This part carries a robot's forearm, which swings level about an upright spindle, from the end of its upper arm. Measured from the spindle's axis, the upper arm's flange has a level slot, 14.05 mm high and 2 mm deep, with its floor 36 mm away and M3 screws coming through 12.5 mm to each side; the spindle stands on top with a 16.98 mm spigot 3 mm long, four M3 threads on a 28 mm circle at 45°, reached from below, and a 3 mm dowel 14 mm from the axis on the side away from the flange. A 4 mm cable comes level out of the flange's middle and must turn up into the spindle, the forearm's covers close round the part with a 16 mm high slot and a 28 mm inner radius, the load is 5 N m of bending, and 60 are wanted a year.

The two slots fix the thickness: 14 mm fits the flange and leaves 1 mm above and below in the covers. In plan I make it a 54 mm disc, 1 mm clear of the covers, with a neck 32 mm wide. The neck is visible from outside, so it is painted. Its last 2 mm and end face, the centre hole, the dowel's hole and the top face under the spindle are masked and stay bare: a coat of 0.05 mm on each side would make the end 14.1 mm thick, too much for the 14.05 mm slot, and the dowel's 3.05 mm hole 2.95 mm wide, too little for the 3 mm dowel.

The cable decides the inside. A 9 mm duct is drilled along the neck from its end, and opens into a 42 mm pocket milled from below. There the cable has room to turn up through the 17 mm centre hole. The same pocket takes the heads of the spindle's four screws and leaves a 5 mm floor for them to clamp, more than the spigot's 3 mm.

Aluminium is ample: 5 N m on the neck, less its duct, gives about 5 MPa, and across the pocket about 10. Fillets of 6 mm lead the neck into the disc. The end has M3 threads 8 mm deep, well to each side of the duct.

The part in build123d (millimetres):

```python
"""Elbow tongue. The level disc on which the forearm turns; its neck runs along -y to the elbow axle."""

from math import cos, radians, sin, tan
from build123d import *

ELBOW_OFFSET = 66
PITCH = {1.6: 0.35, 2: 0.4, 3: 0.5, 4: 0.7}  # ISO 261 coarse
CLEAR = {1.6: 2, 2: 2.4, 3: 3.4, 4: 4.5}  # ISO 273 medium; coarse for M1.6
BEARINGS = {6802: (15, 24, 5, 17.9), 6803: (17, 26, 5, 19.9), 6805: (25, 37, 7, 28.8)}  # bore, outside, width, inner ring
DOWEL_SLIP = 3.05
AXLE_FLANGE_Y = (24, 32)
AXLE_SLOT = 2
AXLE_SCREW_X = 12.5
TONGUE_D, TONGUE_T, TONGUE_NECK, TONGUE_POCKET, TONGUE_FLOOR, TONGUE_DUCT, TONGUE_DUCT_Z = 54, 14, 32, 42, 5, 9, -1.2
TONGUE_L = ELBOW_OFFSET - AXLE_FLANGE_Y[1] + AXLE_SLOT
TONGUE_DUCT_L = TONGUE_L - TONGUE_POCKET / 2 + 1
SPINDLE_PCD = 28
SPINDLE_DOWEL = (0, SPINDLE_PCD / 2)
ON_BASE = (Align.CENTER, Align.CENTER, Align.MIN)
CUT = Mode.SUBTRACT
Y = Vector(0, 1, 0)
Z = Vector(0, 0, 1)


def at(point, z_dir=Z, x_dir=None):
    """A place whose z axis points along z_dir."""
    return Plane(origin=point, x_dir=x_dir, z_dir=z_dir).location


def polar(radius, angle):
    return radius * cos(radians(angle)), radius * sin(radians(angle))


def cross(pcd, start=45):
    """Four places on a pitch circle."""
    return [polar(pcd / 2, start + 90 * k) for k in range(4)]


def disc(d, z0, z1, mode=Mode.ADD):
    with Locations((0, 0, z0)):
        Cylinder(d / 2, z1 - z0, align=ON_BASE, mode=mode)


def both(size, centre=0):
    return centre - size / 2, centre + size / 2


def drilled(d, depth):
    """A blind hole down from the current place, with the drill's point."""
    disc(d, -depth, 0, CUT)
    with Locations(at((0, 0, -depth), -Z)):
        Cone(d / 2, 0, d / 2 / tan(radians(59)), align=ON_BASE, mode=CUT)


def tapped(d, depth):
    """A blind thread down from the current place; its core hole goes three pitches deeper."""
    disc(d, -depth, 0, CUT)
    drilled(d - PITCH[d], depth + 3 * PITCH[d])


half = TONGUE_T / 2
with BuildPart() as tongue:
    with BuildSketch() as outline:
        Circle(TONGUE_D / 2)
        Rectangle(TONGUE_NECK, TONGUE_L, align=(Align.CENTER, Align.MAX))
        fillet(outline.vertices().filter_by(lambda v: -TONGUE_L + 1 < v.Y < -1), 6)
    extrude(amount=half, both=True)
    disc(TONGUE_POCKET, -half, half - TONGUE_FLOOR, CUT)
    Hole(BEARINGS[6803][0] / 2)
    with Locations(*cross(SPINDLE_PCD)):
        Hole(CLEAR[3] / 2)
    with Locations(SPINDLE_DOWEL):
        Hole(DOWEL_SLIP / 2)
    with Locations(at((0, -TONGUE_L, TONGUE_DUCT_Z), -Y)):
        drilled(TONGUE_DUCT, TONGUE_DUCT_L)
    with Locations(*[at((x, -TONGUE_L, 0), -Y) for x in both(2 * AXLE_SCREW_X)]):
        tapped(3, 8)

result = tongue.part
```
